The last gear of a toy robot's drive turns the wheel's steel axle and has to stay fixed to it. Depths count inward from the underside of a collar on the axle. Below the collar the axle is 3 mm thick, with a straight knurl whose crests measure 3.15 mm. The driving pinion has 10 teeth of module 0.5, a 20 degree pressure angle and a profile shift of +0.4; it runs 10 mm from the axle, from 1.1 to 5.5 mm deep, where the wheel it is joined to begins. The ratio is 3:1. A slipping clutch in the wheel limits the torque to about 0.14 N m, either way. It turns at up to 114 rpm in grease, and 200,000 are wanted each year.

Torque decides the face width. 0.14 N m at the 7.5 mm pitch radius puts 18.7 N on a tooth. With a form factor of about 0.3, a face of 3.8 mm gives 33 MPa, which acetal bears; a face of 1.5 mm would give 83 MPa and fail.

The gear has 30 teeth with a shift of -0.4, to suit the pinion at 10 mm, and is 15.7 mm across. It ends 4.9 mm below the collar, 0.6 mm clear of the next wheel.

A solid disc 3.8 mm thick would sink and warp as it cools. So one face is recessed to a 1.5 mm web, between a rim of about 1.35 mm under the teeth and a 6 mm hub with a 1.5 mm wall.

The hub is 4.9 mm long and stops on the collar. Its 2.97 mm bore lets the knurl's crests bite 0.09 mm on each side, and has a 0.3 mm chamfer at its mouth by the collar. The gear goes onto the axle hub first, so the knurl enters there. At a sharp edge it would shave the bore, and the shavings could keep the hub from seating on the collar; the chamfer opens the mouth to 3.57 mm, which clears the 3.15 mm crests and leads them in.

CAD program (FreeCAD, mm):

```python
"""Output gear. z runs outward from its inner face, and the collar's underside is at z = 4.9; FIRST_LAYER and HUB_TOP count from the middle of the robot."""

import math
import FreeCAD as App
import Part
from FreeCAD import Vector

RIB_DRAFT = 0.6
MODULE = 0.5
SHIFT = 0.4
BACKLASH = 0.1
WHEEL_TEETH = 30
GEAR_FACE = 1.5
GEAR_STEP = 2.1
OUTPUT_FACE = 3.8
FIRST_LAYER = 15.3
AXLE_D = 3
HUB_TOP = 26.5
PRESS = 0.03  # the bore's undersize, 1 % of the axle; the knurl's crests bed into the bore, which is drawn plain


def slope(angle):
    return math.tan(math.radians(angle))


def polar(radius, angle):
    return Vector(radius * math.cos(math.radians(angle)), radius * math.sin(math.radians(angle)), 0)


LAYERS = [FIRST_LAYER + k * GEAR_STEP for k in (3, 2, 1, 0, 0)]


def peg(at, diameter, tip, root, draft=RIB_DRAFT):
    """A round peg, boss or core pin along z, which has that diameter at its tip and is wider at its root."""
    length, radius = abs(root - tip), diameter / 2
    return Part.makeCone(radius, radius + length * slope(draft), length, Vector(*at, tip), Vector(0, 0, root - tip))


def lead_in(diameter, height=0.3):
    """The chamfer at the lower mouth of a bore."""
    return Part.makeCone(diameter / 2 + height, diameter / 2 - 0.1, height + 0.1)


def gear_outline(teeth):
    """Involute teeth at 20 degrees, one of them on x; pinions are shifted out and wheels in."""
    shift, addendum = (-SHIFT, 1.05) if teeth == WHEEL_TEETH else (SHIFT, 0.9)
    pitch, pressure = MODULE * teeth / 2, math.radians(20)
    base, tip, root = pitch * math.cos(pressure), pitch + MODULE * (addendum + shift), pitch - MODULE * (1.25 - shift)
    thick = MODULE * (math.pi / 2 + 2 * shift * math.tan(pressure)) - BACKLASH / 2

    def half(radius):
        angle = math.acos(min(base / radius, 1))
        return math.degrees(thick / (2 * pitch) + math.tan(pressure) - pressure - math.tan(angle) + angle)

    start = max(base, root)
    radii = [start, start + 0.4 * (tip - start), tip]
    step = 360 / teeth
    edges = []
    for k in range(teeth):
        turn = k * step
        rise, fall = ([polar(r, turn + way * half(r)) for r in radii] for way in (-1, 1))
        gap = [polar(root, turn + half(start) + 0.03 * step), polar(root, turn + step - half(start) - 0.03 * step)]
        corners = [fall[0], *gap, polar(start, turn + step - half(start))]
        edges.append(Part.Arc(*rise).toShape())
        edges.append(Part.LineSegment(rise[2], fall[2]).toShape())
        edges.append(Part.Arc(*fall[::-1]).toShape())
        edges += [Part.LineSegment(a, b).toShape() for a, b in zip(corners, corners[1:])]
    return Part.Face(Part.Wire(edges))


top = HUB_TOP - LAYERS[0]

part = gear_outline(WHEEL_TEETH).extrude(Vector(0, 0, OUTPUT_FACE))
part = part.cut(peg((0, 0), 10.6, GEAR_FACE, OUTPUT_FACE))
part = part.fuse(peg((0, 0), 2 * AXLE_D, top, GEAR_FACE)).removeSplitter()
part = part.cut(Part.makeCylinder((AXLE_D - PRESS) / 2, top + 2, Vector(0, 0, -1)))
mouth = lead_in(AXLE_D - PRESS)
mouth.Placement = App.Placement(Vector(0, 0, top), App.Rotation(Vector(1, 0, 0), 180))
part = part.cut(mouth)  # at the collar's end, where the knurl enters

result = part.removeSplitter()
Part.show(result)
```
